- Holds a gas detector above the deck of a mine robot.
- The detector is 160 × 60 × 104 mm high and weighs 1.5 kg. In the middle of its flat base is an M10 thread, 16 deep; its plug and lead come out of the base 55 mm to one side.
- Datum: the deck's top face. The base must stand 74 mm above it, to leave room for the lead.
- The deck is 1.5 mm sheet with a 4 mm doubler of 140 mm diameter under it, and an 11 mm hole through both. It can be reached from below.
- Shocks of 4 g in any direction: about 60 N at the detector's middle, 126 mm up.
- Wet, dirty air, and frequent washing. 40 a year.

One long M10 screw from under the deck can clamp deck, post and detector together, so the post needs no thread of its own. It is a 74 mm distance piece with an 11 mm hole through its 8 mm floor.

The shock tips the detector with 60 × 126 = 7.6 N m. Inside its 1 mm chamfer the foot bears on 40 mm, so 7.6 / 0.020 = 380 N of clamping keeps the post from tipping, a small part of what an M10 gives. The outside is 42 mm all the way up, which leaves the plug free at 55 mm.

Above the floor it is bored to 32 mm. The shock bends the 5 mm wall to under 2 MPa, and the detector rests on a ring, which sits steadier than a full face.

Stainless 303 stands washing without paint and turns well. It is turned and bored from bar, then polished.

CAD program (CadQuery, mm):

```python
"""Detector post."""

import cadquery as cq

DECK_Z = 428
DETECTOR_Z = 502
CLEAR = {3: 3.4, 4: 4.5, 5: 5.5, 6: 6.6, 8: 9, 10: 11, 16: 17.5, 22: 24}

DETECTOR_POST_L, DETECTOR_POST_FLOOR = DETECTOR_Z - DECK_Z, 8

post = (
    cq.Workplane("XY")
    .circle(42 / 2)
    .extrude(DETECTOR_POST_L)
    .edges("%CIRCLE")
    .chamfer(1)
    .faces(">Z")
    .workplane()
    .hole(32, DETECTOR_POST_L - DETECTOR_POST_FLOOR)
    .faces(">Z")
    .edges(cq.selectors.RadiusNthSelector(0))
    .chamfer(0.5)
    .faces("<Z")
    .workplane()
    .hole(CLEAR[10])
)

result = post
```
